Furniture panels roll on their lower edge over a line of these, at up to 50 m/min, with at most 100 N on each. The roller turns on a fixed 8 mm steel pin between two steel cheeks that are 50 mm apart inside. From the pin's axis, the cheeks rise 7 mm and their floor lies 24 mm below; only the roller may touch the panel, and it must not mark it. Wood dust gets everywhere, and nobody will oil it. With 7,200 wanted a year, the price of each one counts.

No oil and no marks point to acetal, which runs dry on a steel pin. Pressure in the bore is 100 / (8 x 49) = 0.26 MPa and the sliding speed 0.17 m/s; that is light duty, so it needs no bearing.

The diameter is 40 mm. That stands 13 mm proud of the cheeks and clears their floor by 4 mm. The width of 49 mm leaves 1 mm of play between the cheeks, and the bore of 8.2 mm leaves 0.2 mm on the pin, so dust can work its way out.

I turn it from bar. At 7,200 a year moulding is tempting, but a solid 16 mm wall would sink and go out of round; a moulded roller would need ribs and a tool. Chamfers of 1 mm keep the rims from cutting into a panel that comes in askew.

CAD program (build123d, mm):

```python
"""Roller."""

from build123d import *

def about(middle, size):
    return (middle - size / 2, middle + size / 2)


SHEET = 2
ROLLER_D = 40
PIN_D = 8
ROCKER_W = 54


def outline(points, r=0):
    """A polygon. A third number at a corner is its radius; r is the radius of the others."""
    with BuildSketch() as sketch:
        Polygon(*[p[:2] for p in points], align=None)
        for p in points:
            if radius := p[2] if len(p) > 2 else r:
                fillet(sketch.vertices().sort_by_distance((*p[:2], 0))[0], radius)
    return sketch.sketch


def turned(*profile, mode=Mode.ADD):
    """Revolves (diameter, z) corners about z."""
    revolve(Plane.XZ * outline([(d / 2, z) for d, z in profile]), Axis.Z, mode=mode)


a, b = about(0, ROCKER_W - 2 * SHEET - 1)
with BuildPart() as part:
    turned((PIN_D + 0.2, a), (ROLLER_D - 2, a), (ROLLER_D, a + 1), (ROLLER_D, b - 1), (ROLLER_D - 2, b), (PIN_D + 0.2, b))

result = part.part
```
